In a three-plunger axial pump this part closes the oil-filled housing, guides the plungers and backs their seals. Measured from the housing's face toward the pump head, the head lies at +12 mm; 11.96 mm plungers run at 120° on a 44 mm circle, one at the bottom; each has a 20 x 5 mm oil seal and, half sunk in the head, a 24 mm backing ring that needs a seat 2 mm deep and pushes on it with 5.3 kN at the highest pressure. The housing bore is 73 mm with an O-ring at its mouth, return springs (21.5 mm outside, 17.5 mm inside) press on the housing side, spring retainers rise to -18.8 mm, and the slanted drive pushes each plunger sideways with 580 N as far out as -34 mm. Four M8 screws at (±45, ±22) and two M5 at (±47, 0) pass through, leaked water must escape before it reaches the oil, and 20,000 are made a year.

Side load on the plungers sets the length of the guides. Each runs from -17.5 to +4 mm, 21.5 mm in all, and stops 1.3 mm short of the rising retainer. Outside, the guides taper from 17.2 to 16.2 mm, so they also centre the springs.

I die-cast it in A380, because bosses, guides and spigot then come in one shot with draft. Seal seats and guides are finished in one holding, which keeps them in line. The plungers run directly in the aluminium; that saves three bushes but makes the oil bath essential.

A 72.94 mm spigot centres the part in the housing, and its bore clears the springs. The plate is 8 mm thick over its middle 80 mm, and 5 mm at the edge under the M5 screws. Bosses rise from it to the head around each seal and each M8 screw, so clamping force passes straight through. Bending sets the thickness of the middle: with two plungers delivering, their backing rings press 10.6 kN toward the open bore, and between the lower boss and the upper two only the plate, some 80 mm wide, carries the bending of nearly 60 N·m. At 5 mm that would make about 170 MPa, where A380 yields at about 160; 8 mm brings it below 70 MPa, and leaves 4 mm to the head for leaked water to run off. Between backing ring and oil seal I leave 1 mm, opened downward by a 5 mm slot in each boss, where leaked water drips out.

The model, in CadQuery:

```python
"""Guide base. The housing's face, the brief's zero, lies at z = 100; z rises toward the pump head, and y points up."""

from math import cos, radians, sin, sqrt
import cadquery as cq

PLUNGER_CIRCLE = 44
CYLINDERS = [(PLUNGER_CIRCLE / 2 * cos(radians(a)), PLUNGER_CIRCLE / 2 * sin(radians(a))) for a in (270, 30, 150)]
HOUSING_L = 100
HOUSING_R = 41.5
LUGS = [(x, y) for x in (-45, 45) for y in (-22, 22)]
LUG_R = 8
BASE_SCREWS = [(-47, 0), (47, 0)]
BASE_T, SPIGOT_D, SPIGOT_L, GUIDE_L, OIL_SEAL_Z, WEEP_W = 5, 73, 7, 17.5, 109, 5
MIDDLE_D, MIDDLE_T = 80, 8  # the plate's middle, which spans the housing's bore under the backing rings' load
HEAD_Z = 112
LEAD_IN = 0.5  # the 30 degree lead-in for a seal, where its bore begins


def cones(points, z, bottom_r, top_r, height):
    """Upright cones which stand at these points, at height z."""
    cone = cq.Solid.makeCone(bottom_r, top_r, height)
    return cq.Workplane(origin=(0, 0, z)).pushPoints(points).eachpoint(lambda loc: cone.moved(loc), True)


def lug_plan(z):
    """The rounded outline of the plate, at height z."""
    (x, y), r = LUGS[-1], LUG_R
    quarter = [(x + r, y + r, r - 0.5), (33, y + r, 6), (17, HOUSING_R, 30)]
    half = quarter + [(-px, py, pr) for px, py, pr in quarter[::-1]]
    corners = half + [(-px, -py, pr) for px, py, pr in half]
    plan = cq.Wire.makePolygon([cq.Vector(px, py, z) for px, py, _ in corners], close=True)
    for corner_x, _, radius in quarter:
        plan = plan.fillet2D(radius, [v for v in plan.Vertices() if abs(abs(v.X) - corner_x) < 1e-4])
    return plan


SPIGOT = [(SPIGOT_D - 1.2, HOUSING_L - SPIGOT_L), (SPIGOT_D - 0.06, HOUSING_L - SPIGOT_L + 1), (SPIGOT_D - 0.06, HOUSING_L)]
SPIGOT_BORE = [(67.6, HOUSING_L - SPIGOT_L), (66.6, HOUSING_L)]

spigot = (
    cq.Workplane("XZ")
    .polyline([(d / 2, z) for d, z in [*SPIGOT, *SPIGOT_BORE[::-1]]])
    .close()
    .revolve(360, (0, 0), (0, 1))
)

# weep slots: what passes a water seal drips out ahead of the oil seal
weeps = (
    cq.Workplane(origin=(0, 0, HEAD_Z + 1))
    .pushPoints([(x, y - 12) for x, y in CYLINDERS])
    .rect(WEEP_W, 10)
    .extrude(-(HEAD_Z + 1.5 - OIL_SEAL_Z), taper=4)
)

base = (
    cq.Workplane(origin=(0, 0, HOUSING_L))
    .add(lug_plan(HOUSING_L))
    .toPending()
    .extrude(BASE_T, taper=2)
    .union(cones([(0, 0)], HOUSING_L + 1, MIDDLE_D / 2 + 0.2, MIDDLE_D / 2, MIDDLE_T - 1))  # thick middle, clear of the M5 heads
    .union(cones(CYLINDERS, HOUSING_L + 1, 15.6, 15, HEAD_Z - HOUSING_L - 1))  # seal bosses
    .cut(weeps)
    .union(cones(LUGS, HOUSING_L + 1, 7.6, 7.1, HEAD_Z - HOUSING_L - 1))
    .union(cones(CYLINDERS, HOUSING_L - GUIDE_L, 8.1, 8.6, GUIDE_L))  # guides, which also centre the springs
    .union(spigot)
)

head = cq.Workplane(origin=(0, 0, HEAD_Z))
plate_top = cq.Workplane(origin=(0, 0, HOUSING_L + BASE_T))

result = (
    base
    .copyWorkplane(head).pushPoints(CYLINDERS).hole(24, 2)
    .copyWorkplane(head).pushPoints(CYLINDERS).hole(20, HEAD_Z - OIL_SEAL_Z + 5)
    .copyWorkplane(head).pushPoints(CYLINDERS).hole(12, HEAD_Z - HOUSING_L + GUIDE_L + 2)
    .cut(cones(CYLINDERS, HEAD_Z - 2 - LEAD_IN * sqrt(3), 10, 10 + LEAD_IN, LEAD_IN * sqrt(3)))
    .copyWorkplane(plate_top).pushPoints(BASE_SCREWS).hole(5.5, BASE_T + 1)
    .copyWorkplane(head).pushPoints(LUGS).hole(8.5, 14)
)
```
